A finger needs something to push on the smooth front of a sliding door, which is 3 mm clear acrylic. Take the door's right edge at mid-height as datum. The enclosure's front face lies 4.2 mm in front of the door, and nothing may stand out beyond it; the opening leaves 40 mm of room above and below.

The door needs about 1.4 N to the right to release, and may be pushed left with 50 N. The empty enclosure weighs 3.2 N and tips over a line 48 mm from its centre; the datum is 82 mm above the shelf. The view in should stay open. It is a damp place, and the yearly number is 300.

The length is limited by tipping. A finger at the top end of a 40 mm grip pushes 102 mm above the shelf, where the enclosure tips at 3.2 x 48 / 102 = 1.5 N, just above the release force. A 60 mm grip would allow a push at 112 mm, where 1.4 N already tips it.

The grip is a plain acrylic bar, 3 x 3 x 40 mm, laser cut from 3 mm sheet. It stays 1.2 mm behind the enclosure's front face and hides only a narrow strip of the view.

One flat face is cemented to the door. On 3 x 40 = 120 mm², 50 N gives 0.4 MPa of shear. The push acts about 1.5 mm off the joint, which adds some 1.3 MPa of peel at its edge.

The part in FreeCAD (millimetres):

```python
"""Grip, flush with the door's right edge.

The origin is the middle of the cemented face, 1.5 mm left of the datum; z points out from the door.
"""

import FreeCAD as App
import Part
from FreeCAD import Vector

SHEET = 3
GRIP_W, GRIP_L = 3, 40

grip = Part.makeBox(GRIP_W, GRIP_L, SHEET, Vector(-GRIP_W / 2, -GRIP_L / 2, 0))

result = grip
Part.show(result)
```
